A servo rotor carries its magnets in two rows, turned against each other by 7.5 degrees to smooth the torque. Each row sits on a core of its own, and one part number must serve both.

Requirements, from the shaft's axis:
- Shaft 19.98 mm across, with one 3 mm wide key that stands up to 11.2 mm from the axis and runs 16.5 mm (straight part) into each core. The cores are also bonded.
- Each row is 31 mm long.
- Eight arc magnets a row: inner radius 14 mm, 38 degrees wide, 30.8 mm long, glued on. They must be placed without a jig.
- The core carries the magnets' flux from pole to pole.
- Peak torque 3.6 N m a row, reversing; up to 5000 rpm.
- 40,000 a year.

One profile runs the full length, so the core is pressed from iron powder and sintered, keyway and ribs included. Only the bore is ground, to 20 mm.

The row's step comes from the keyway. It stands 3.75 degrees off the middle of a magnet, so a second core turned end for end puts its magnets 3.75 degrees the other way. Together that makes 7.5 degrees with one press tool.

The outside is 27.9 mm, leaving 0.05 mm for adhesive under the magnets. Eight ribs, 1.5 mm wide and 0.8 mm high, fill the 1.7 mm gaps between magnets and set their places.

The keyway reaches 11.4 mm, 0.2 mm above the key, so the key bears only on its sides. If the adhesive gave nothing, 3.6 N m would press those sides with about 20 MPa. Chamfers of 0.5 mm at both ends of the bore help it over the shaft, whichever way round it goes.

The model, in build123d:

```python
"""Rotor core. The poles stand half the rows' step off the keyway; the second core goes on turned end for end."""

from build123d import *

LEAD_IN = 0.5
SHEET_T, SHEETS, STACK_Z = 0.5, 124, 24.5
STACK_L = SHEETS * SHEET_T
STACK_MID = STACK_Z + STACK_L / 2
POLES, ROW_SKEW = 8, 7.5
ROW_L = STACK_L / 2
CORE_BORE = 20
CORE_D = 27.9
CORE_RIB_W = 1.5
CORE_RIB_H = 0.8
CORE_KEY = (3, 36, 1.8, STACK_MID)
KEY_PLAY = 0.02
CORE_KEYWAY = 1.4


def keyway(key, bore, depth):
    """The DIN 6885 keyway of a bore, toward +y."""
    with BuildSketch() as way:
        RectangleRounded(key[0] + KEY_PLAY, bore / 2 + depth, 0.2, align=(Align.CENTER, Align.MIN))
    return way.sketch


with BuildPart() as core:
    with BuildSketch():
        Circle(CORE_D / 2)
        with PolarLocations(CORE_D / 2, POLES, 180 / POLES + ROW_SKEW / 2):  # ribs that space the magnets
            RectangleRounded(2 * CORE_RIB_H, CORE_RIB_W, 0.3)
        Circle(CORE_BORE / 2, mode=Mode.SUBTRACT)
    extrude(amount=ROW_L)
    chamfer([e for e in core.edges().filter_by(GeomType.CIRCLE) if abs(e.radius - CORE_BORE / 2) < 0.01], LEAD_IN)
    extrude(keyway(CORE_KEY, CORE_BORE, CORE_KEYWAY), ROW_L, mode=Mode.SUBTRACT)

result = core.part
```
